One shaft carries everything that turns in a servo motor. Positions are in mm from the mounting face, plus toward the gearbox.

- Pinion: 22 k6, key 6 x 6 x 50 centred at +35; M16 x 1.5 tip, 10 long, ending at +72, with an M8 centre thread.
- Seal: 35 across, -4 to +3.
- Bearings: bore 40 at -36 to -13; bore 35 at -393 to -372, held by a KM 7 nut and MB 7 washer.
- Rotor core: bore 46, -40 to -316, key 8 x 7 x 250, M45 x 1.5 nut behind.
- Brake hub: bore 30, -405 to -425, key 8 x 7 x 18.
- Tail: takes an extension with a 16 spigot 11 long, an M6 screw and a 3 mm pin 11.5 off centre.

Loads: 120 N m peak, 90 N m braking, 2 kN sideways at +35. Lathe limit 550 mm. 200 a year.

The worst section is the inner end of the pinion's keyway, where a core circle of 18.5 mm remains. There 120 N m gives 97 MPa of shear and 2 kN x 25 mm gives 80 MPa of bending, 185 MPa combined. That calls for a strong steel, and quenched and tempered 42CrMo4 yields above 600 MPa.

A 54 mm collar between front bearing and core is the widest point. Diameters step down from it both ways, so bearings, core and hub slide on from their own ends and stop on shoulders. The core's seat ends 4 mm short of the core's rear end, so the nut can still draw up.

At 497 mm it fits the lathe, which turns it from bar. The seats are ground, and the seal's land is hardened against the lip. All keyways lie on one side. The tail has a 16 mm bore, 12 mm deep, to centre the extension, and a reamed pin hole to clock it.

The model, in FreeCAD:

```python
"""Shaft. z = 0 is the plane of the mounting face; the keyways lie toward +x."""

import math
import FreeCAD as App
import Part
from FreeCAD import Vector

FLANGE_T = 36
BODY_L = 342
Z_BODY = -FLANGE_T
Z_SHIELD = Z_BODY - BODY_L
LEAD = 0.5  # lead-in chamfer
PLAY = 0.04
RING_DEEP = 2
PITCH = {3: 0.5, 4: 0.7, 5: 0.8, 6: 1, 8: 1.25, 10: 1.5}
CORE = {3: 2.5, 4: 3.3, 5: 4.2, 6: 5, 8: 6.8, 10: 8.5}  # tap drills
REAM_STOCK = 0.2
FRONT_SPIGOT = 12
SEAL_BORE = 35
STACK = 260
Z_STACK = Z_BODY - FRONT_SPIGOT
Z_STACK_END = Z_STACK - STACK
BALANCE_T = 8
FRONT_BEARING, REAR_BEARING = (40, 90, 23, 56, 75), (35, 80, 21, 49.5, 66)
BEARING_FIT = 0.012
Z_FRONT_BEARING = Z_BODY  # its rear face
Z_WAVE = Z_FRONT_BEARING + FRONT_BEARING[2]
HUB_PROUD = 6
Z_REAR_SHOULDER = Z_SHIELD + HUB_PROUD
Z_REAR_BEARING = Z_REAR_SHOULDER - REAR_BEARING[2]
TIP_Z = 72
TIP_D = 16
TIP_L = 10
DRIVE_D = 22
Z_LAND, COLLAR_D, CORE_D, CORE_NUT_D, MID_D, HUB_SEAT_D = 6, 54, 46, 45, 43, 30
Z_COLLAR = Z_STACK + BALANCE_T
Z_CORE_NUT = Z_STACK_END - BALANCE_T
TAKE_UP = 4  # what the core's nut can still draw up
Z_CORE_SHOULDER = Z_CORE_NUT + TAKE_UP
CORE_THREAD_L, RELIEF_W, RELIEF_DEEP, Z_HUB, Z_TAIL = 16, 3, 1.1, -405, -425
TAIL_BORE, TAIL_BORE_L, TAIL_THREAD = 16, 12, 26
TIP_THREAD = 19  # M8 centre thread as in DIN 332-2, for the end screw that holds the pinion or locks its nut
STUB_PIN_D = 3
STUB_PIN_IN = 6
STUB_PIN_SPOT = (-11.5, 0)
DRIVE_KEY = (6, 6, 50, 3.5)
Z_DRIVE_KEY = 35
CORE_KEY = (8, 7, 250, 4)
HUB_KEY = (8, 7, 18, 4)
KEY_FIT = 0.03
TAB_W, TAB_FLOOR, TAB_SLOT_L = 7, 13.5, 16  # slot 7 x 4 for the tab washer MB 7, as in DIN 5406


def drilled(size, thread):
    """Depth of the tap drill for a blind thread."""
    return thread + 3 * PITCH[size]


def chamfered(points):
    """Opens each corner (r, z, chamfer) of a turned outline into two points."""
    out = []
    for k, (r, z, *chamfer_size) in enumerate(points):
        for other in (points[k - 1], points[(k + 1) % len(points)]) if chamfer_size else ():
            share = chamfer_size[0] / math.dist((r, z), other[:2])
            out.append((r + (other[0] - r) * share, z + (other[1] - z) * share))
        if not chamfer_size:
            out.append((r, z))
    return out


def turned(points):
    """The solid that an outline of (r, z) points sweeps around the z axis."""
    corners = [Vector(r, 0, z) for r, z in chamfered(points)]
    section = Part.Face(Part.makePolygon(corners + corners[:1]))
    return section.revolve(Vector(0, 0, 0), Vector(0, 0, 1), 360)


def groove(d, z0, z1):
    inner, outer = d / 2, d / 2 + 2 * RING_DEEP
    return turned([(inner, z0), (outer, z0), (outer, z1), (inner, z1)])


def stepped_hole(d, length, drill, depth, point):
    tip = drill / 2 / math.tan(math.radians(point / 2))
    beyond = [(drill / 2, -depth)] if depth > length else []
    return turned([(0, 0), (d / 2, 0), (d / 2, -length), (drill / 2, -length), *beyond, (0, -depth - tip)])


def tapped(size, thread, depth=None, point=118):
    """A blind tapped hole from z = 0 down, with its tap drill."""
    return stepped_hole(size, thread, CORE[size], depth or drilled(size, thread), point)


def reamed(d, depth, beyond=1):
    """A blind reamed hole from z = 0 down; its pilot drill goes beyond."""
    return stepped_hole(d, depth, d - REAM_STOCK, depth + beyond, 118)


def facing_back(z, x=0, y=0):
    """A spot on a face that looks to the rear."""
    return App.Placement(Vector(x, y, z), App.Rotation(Vector(1, 0, 0), 180))


def keyway(floor, middle, length, width):
    """A round-ended slot along the shaft, from its floor outward to +x."""
    r = width / 2
    top, bottom = middle + length / 2, middle - length / 2
    a, b = Vector(floor, -r, top - r), Vector(floor, r, top - r)
    c, d = Vector(floor, r, bottom + r), Vector(floor, -r, bottom + r)
    outline = Part.Wire([
        Part.Arc(a, Vector(floor, 0, top), b).toShape(),
        Part.LineSegment(b, c).toShape(),
        Part.Arc(c, Vector(floor, 0, bottom), d).toShape(),
        Part.LineSegment(d, a).toShape(),
    ])
    return Part.Face(outline).extrude(Vector(width, 0, 0))


Z_TIP_ROOT = TIP_Z - TIP_L
Z_CORE_THREAD = Z_CORE_NUT - CORE_THREAD_L
Z_CORE_KEY = Z_STACK - STACK / 2
FRONT_SEAT_D, REAR_SEAT_D = FRONT_BEARING[0] + BEARING_FIT, REAR_BEARING[0] + BEARING_FIT
CORE_SEAT_D, HUB_FIT_D = CORE_D - PLAY, HUB_SEAT_D - PLAY / 2
SHAFT_RELIEFS = [(TIP_D - 2 * RELIEF_DEEP, Z_TIP_ROOT, Z_TIP_ROOT + RELIEF_W),
                 (CORE_NUT_D - 2 * RELIEF_DEEP, Z_CORE_SHOULDER - RELIEF_W, Z_CORE_SHOULDER),
                 (REAR_BEARING[0] - 2 * RELIEF_DEEP, Z_REAR_BEARING + LEAD, Z_REAR_BEARING + LEAD + RELIEF_W)]
Z_HUB_KEY = Z_TAIL + HUB_KEY[2] / 2  # the flange of the tail's extension shuts the key in


def shaft_outline(stock=0):
    """From the tip to the tail; stock is what the ground seats have on their radius before grinding."""
    drive, land, front, core, rear, hub = (d / 2 + stock for d in (DRIVE_D, SEAL_BORE, FRONT_SEAT_D, CORE_SEAT_D, REAR_SEAT_D, HUB_FIT_D))
    nut = REAR_BEARING[0] / 2
    return [(0, TIP_Z), (TIP_D / 2, TIP_Z, 1), (TIP_D / 2, Z_TIP_ROOT), (drive, Z_TIP_ROOT, LEAD), (drive, Z_LAND + 1), (drive + 1, Z_LAND), (land, Z_LAND, 1.5),
            (land, Z_WAVE + 1), (front, Z_WAVE + 1, 1), (front, Z_FRONT_BEARING), (COLLAR_D / 2, Z_FRONT_BEARING, LEAD), (COLLAR_D / 2, Z_COLLAR, LEAD),
            (core, Z_COLLAR), (core, Z_CORE_SHOULDER + LEAD), (CORE_NUT_D / 2, Z_CORE_SHOULDER), (CORE_NUT_D / 2, Z_CORE_THREAD + 1), (MID_D / 2, Z_CORE_THREAD),
            (MID_D / 2, Z_REAR_SHOULDER, LEAD), (rear, Z_REAR_SHOULDER), (rear, Z_REAR_BEARING + RELIEF_W), (nut, Z_REAR_BEARING + 1),
            (nut, Z_HUB, 1), (hub, Z_HUB), (hub, Z_TAIL, LEAD), (0, Z_TAIL)]


SHAFT_KEYWAYS = [(DRIVE_D / 2 - DRIVE_KEY[3], Z_DRIVE_KEY, DRIVE_KEY[2], DRIVE_KEY[0] - KEY_FIT),  # floor, middle, length, width
                 (CORE_D / 2 - CORE_KEY[3], Z_CORE_KEY, CORE_KEY[2], CORE_KEY[0]),
                 (HUB_SEAT_D / 2 - HUB_KEY[3], Z_HUB_KEY - HUB_KEY[0] / 2, HUB_KEY[2] + HUB_KEY[0], HUB_KEY[0]),  # runs out at the tail
                 (TAB_FLOOR, Z_HUB + TAB_SLOT_L / 2 - TAB_W / 2 + 1, TAB_SLOT_L + 4, TAB_W)]

shaft = turned(shaft_outline())
for relief in SHAFT_RELIEFS:
    shaft = shaft.cut(groove(*relief))
for slot in SHAFT_KEYWAYS:
    shaft = shaft.cut(keyway(*slot))
shaft = shaft.cut(tapped(6, TAIL_THREAD).transformed(facing_back(Z_TAIL).toMatrix()))
shaft = shaft.cut(reamed(STUB_PIN_D, STUB_PIN_IN, 0).transformed(facing_back(Z_TAIL, *STUB_PIN_SPOT).toMatrix()))
shaft = shaft.cut(tapped(8, TIP_THREAD).translated(Vector(0, 0, TIP_Z)))
shaft = shaft.cut(turned([(0, Z_TAIL), (TAIL_BORE / 2 + LEAD, Z_TAIL), (TAIL_BORE / 2, Z_TAIL + LEAD), (TAIL_BORE / 2, Z_TAIL + TAIL_BORE_L), (0, Z_TAIL + TAIL_BORE_L)]))

result = shaft.removeSplitter()
Part.show(result)
```
